The skids of a 12.6 kg drone are level laminate tubes, 20 mm outside and 16 mm inside, cut off square. Each open end needs a foot that closes it, grips the ground and protects the tube from stones.

The tube's axis has to ride 15 mm above the ground. In an uneven landing with full payload one foot can take 250 N, square to the tube. The crew should be able to push a new one on by hand, and it must not fall off in flight or when the aircraft drags over grass. It lives outdoors, in sun and dust, between frost and 35 °C. There is free space beyond the tube's end and for at least 40 mm along it. Four go on each aircraft: 800 a year.

Grip, sealing and a little cushioning all point to rubber. EPDM stands sun and frost, and at 800 a year a simple mould with one core pays.

The foot is a round cup, so it works in any position on the tube. An outside of 30 mm puts the tube's axis 15 mm above the ground. The bore is 19.6 mm, 0.4 mm smaller than the tube, so the stretched rubber holds without glue. It covers 19 mm of tube. Spread over that length the landing load is 250 / (20 x 19) = 0.66 MPa, which about 5 mm of rubber carries easily.

The closed end is 6 mm thick, because the tube's square edge bears on it when the aircraft slides into a stone. Total length is 25 mm. A 1 mm cone opens the mouth to 21 mm, so the cup starts over the tube by hand. The outer edge of the closed end is rounded to 1.5 mm.

The part in OpenSCAD (millimetres):

```openscad
// Skid cap.

$fn = 96;

LEAD_IN = 0.5;
LEG_D = 20;
FOOT_D = 30;
FOOT_L = 25;
FOOT_END = 6;
FOOT_R = 1.5;
FOOT_GRIP = 0.4;

LEAD_L = 1;
ARC_STEPS = 24;

// Half section: x is the radius, y the height.
module section() {
    sink_r = (LEG_D - FOOT_GRIP) / 2;
    polygon(concat(
        [[0, 0]],
        // rounded bottom edge
        [for (i = [0 : ARC_STEPS])
            let (a = -90 + 90 * i / ARC_STEPS)
            [FOOT_D / 2 - FOOT_R + FOOT_R * cos(a), FOOT_R + FOOT_R * sin(a)]],
        [
            [FOOT_D / 2, FOOT_L],
            // lead-in and socket for the leg
            [LEG_D / 2 + LEAD_IN, FOOT_L],
            [sink_r, FOOT_L - LEAD_L],
            [sink_r, FOOT_END],
            [0, FOOT_END]
        ]
    ));
}

rotate_extrude() section();
```
